Where a robot's braided cable bundle, 15 to 19 mm thick, rises from a loose bow in the base into a steel pipe, it twists 170° each way and must not rub on the edges of casting or pipe. Heights are from a ledge in the base: below it a hole 80.4 mm across runs down 8 mm to the ceiling of the cable room, and above it is a 92 mm bore. The pipe, with a 49 mm bore, begins 13 mm up, and its flange screws have heads that hang down to 9 mm between radii 34.5 and 41.5 mm. The piece should come out with the pipe, and 1,500 are made a year.

The cable needs a smooth, slippery path past two metal edges. Acetal slides well against braid and turns cleanly from tube.

The mouth hangs 16 mm below the ledge, 8 mm under the ceiling, and opens with a 16 mm radius, nearly the full 18.5 mm of wall there. The 43 mm bore continues as a thin sleeve 30 mm into the pipe, 0.2 mm clear of its wall, and covers the pipe's edge. Its upper end is rounded too.

No screws are needed. A 91 mm flange, 7 mm thick, rests on the ledge, and a 66 mm hub ends 0.2 mm below the pipe, which keeps the liner from rising. The flange stays 2 mm under the screw heads, and the hub passes 1.5 mm inside them. Once the pipe is out, the liner lifts out by hand.

The model, in FreeCAD:

```python
"""J1 pipe liner."""

import FreeCAD as App
import Part
from FreeCAD import Vector

LEAD_IN = 0.5


class Round(float):
    """A corner radius in a turned outline, where a plain number is a chamfer."""


J1_SPIGOT = 92
PIPE_BORE = 49
PIPE_Z = (201, 205, 322)
LINER_D, LINER_BORE, LINER_BELL, LINER_Z = 80, 43, 16, (172, 188, 231)  # the pipe's liner: mouth, ledge in the base, top


def turned(points):
    """A round piece from its square-cornered half section (r, z, chamfer or Round)."""
    corners = []
    for before, here, after in zip(points[-1:] + points[:-1], points, points[1:] + points[:1]):
        p = Vector(here[0], 0, here[1])
        size = here[2] if len(here) > 2 else 0
        start, end = [p + (Vector(q[0], 0, q[1]) - p).normalize() * float(size) for q in (before, after)]
        corners.append((p, size, start, end))

    edges = []
    previous = corners[-1][3]
    for p, size, start, end in corners:
        edges.append(Part.LineSegment(previous, start).toShape())
        if isinstance(size, Round):
            centre = start + end - p
            middle = centre + (p - centre).normalize() * float(size)
            edges.append(Part.Arc(start, middle, end).toShape())
        elif size:
            edges.append(Part.LineSegment(start, end).toShape())
        previous = end
    return Part.Face(Part.Wire(edges)).revolve(Vector(0, 0, 0), Vector(0, 0, 1), 360)


J1_LINER = [  # shut in between the base's ledge and the pipe; its bell mouth keeps the harness off the edges of both
    (LINER_BORE / 2, LINER_Z[0], Round(LINER_BELL)), (LINER_D / 2, LINER_Z[0], Round(2)), (LINER_D / 2, LINER_Z[1]), (J1_SPIGOT / 2 - 0.5, LINER_Z[1], LEAD_IN),
    (J1_SPIGOT / 2 - 0.5, LINER_Z[1] + 7, LEAD_IN), (33, LINER_Z[1] + 7), (33, PIPE_Z[0] - 0.2, LEAD_IN), (PIPE_BORE / 2 - 0.2, PIPE_Z[0] - 0.2),
    (PIPE_BORE / 2 - 0.2, LINER_Z[2], 1), (LINER_BORE / 2, LINER_Z[2], Round(1.5))]

result = turned(J1_LINER)
Part.show(result)
```
